A small door hangs on two concealed hinges in a 1.5 mm steel frame. The frame is too thin to hold the hinge screws, so something behind it has to. We need 1,600 a year.

Datum: centre of the hinge, on the frame's rear face.
- The frame has an upright slot, 14 × 45 mm, and 4 mm holes 28 mm above and below centre for M3 screws.
- The hinge body lies in the slot, 13 × 44 mm, its rear flush with the frame's. A block 9 mm wide and 18 mm high goes on backward from it. Two countersunk M3 screws sit 15.5 mm above and below centre.
- Behind the frame, neighbouring sheets stand 9 mm to one side and 11.5 mm to the other.

The door weighs about 1.2 kg. With its weight 190 mm out and the hinges 290 mm apart, each hinge is pulled sideways with about 8 N. Fitters must be able to shift the hinge by 0.5 mm before tightening.

The loads are small; thread length decides the thickness. In 3 mm steel an M3 thread has six turns, against three in the frame itself. So this is a flat, laser-cut plate of DC01, tapped and zinc-plated, with no separate nuts to hold in a narrow space.

It is 16 mm wide, which leaves 1 mm to the nearer sheet, and 68 mm high, so that 6 mm of steel remain beyond the outer hole centres. A 9.4 × 18.4 mm window lets the hinge's block through with 0.2 mm all round.

All four holes are M3 on the centreline. The outer pair clamps the plate to the frame, the inner pair clamps the hinge to the plate. Plate and hinge therefore move as one within the frame's 4 mm holes and its slot, 0.5 mm each way, until the outer screws are tight.

The part in FreeCAD (millimetres):

```python
"""Hinge plate. The origin is the brief's datum; Y points up and Z forward, so the plate lies behind the frame from z = 0 to -3."""

import FreeCAD as App
import Part
from FreeCAD import Vector

SIDES = (-1, 1)
M3 = 3
HINGE_HOLES = 15.5
PLATE_HOLES = 28
PLATE_T = 3


def plate(w, h, t, r, z):
    slab = Part.makeBox(w, h, t, Vector(-w / 2, -h / 2, z))
    corners = [e for e in slab.Edges if e.BoundBox.ZLength > t / 2]
    return slab.makeFillet(r, corners)


def drill(body, seats, d, depth=8):
    holes = [Part.makeCylinder(d / 2, depth, seat - Vector(0, 0, depth)) for seat in seats]
    return body.cut(holes)


backing = plate(16, 2 * PLATE_HOLES + 12, PLATE_T, 2, -PLATE_T)
backing = backing.cut(plate(9.4, 18.4, PLATE_T, 1, -PLATE_T))
backing = drill(backing, [Vector(0, s * y, 0) for s in SIDES for y in (HINGE_HOLES, PLATE_HOLES)], M3)

result = backing
Part.show(result)
```
